A control box on a sheet-metal shelf hangs beside a hospital machine's column, and this piece carries the shelf's front half from a steel bracket. Take x = 0 and y = 0 on the column's axis and z = 0 at the shelf's underside: the bracket's flat top is at z = 141, from x = -15 to 15 and y = -63 to -26, while the shelf spans x = -228 to -52 and has a solid strip only 28 mm wide, centred on y = -147, between its air windows. The load is 40 N at the middle of that strip, including a hand on the controls; the piece is wiped with disinfectant, joins bracket and shelf permanently, and 150 are needed a year.

The piece must step down 141 mm and forward 91 mm between two flat rests. One bent rod does this without joints, and needs no tool of its own. I use 10 mm stainless rod, which stands up to disinfectant and welds to both neighbours.

The top run lies on the bracket at y = -56, straight for 29 mm, so there is length to weld. The rod then slopes down outside the shelf's edge and runs under the solid strip at y = -147. Bends have a 15 mm centreline radius, so the lower run is already straight at x = -44, before the shelf begins. The far end turns up 30 mm, just beyond the shelf.

At the bracket's edge the load bends the rod with 40 × 125 = 5.0 N m and twists it with 40 × 91 = 3.6 N m. That is 51 MPa and 19 MPa, low for 304.

The model, in build123d:

```python
"""Front hanger."""

from functools import cache
from math import radians, tan
from build123d import *

BOX_Z = 334
CHASSIS_T = 1.5
BOX_FOOT = 15
SHELF_T = 1.5
SHELF_Z = BOX_Z - CHASSIS_T - BOX_FOOT - SHELF_T
HANGER_D, HANGER_R, HANGER_X, HANGER_TIP = 10, 15, -29, -240
HANGER_Y = {"rear": (-30, -30), "front": (-56, -147)}  # at the bracket, under the shelf
BRACKET_W = 30
BRACKET_TOP = 457


@cache
def bent_rod(d, radius, corners):
    with BuildPart() as rod:
        with BuildLine() as path:
            p = Vector(corners[0])
            for a, b, c in zip(*(map(Vector, corners[k:]) for k in range(3))):
                into, out = (b - a).normalized(), (c - b).normalized()
                back = radius * tan(radians(into.get_angle(out)) / 2)
                Line(p, b - into * back)
                p = b + out * back
                TangentArc(b - into * back, p, tangent=into)
            Line(p, corners[-1])
        with BuildSketch(Plane(corners[0], z_dir=Vector(corners[1]) - corners[0])):
            Circle(d / 2)
        sweep(path=path.wire())
    return rod.part


def hanger_corners(which):
    """From the column's axis, at the height of the hanger's lower run."""
    (y0, y1), top = HANGER_Y[which], BRACKET_TOP - SHELF_Z + HANGER_D
    return (BRACKET_W / 2, y0, top), (HANGER_X, y0, top), (HANGER_X, y1, 0), (HANGER_TIP, y1, 0), (HANGER_TIP, y1, 30)


result = bent_rod(HANGER_D, HANGER_R, hanger_corners('front'))
```
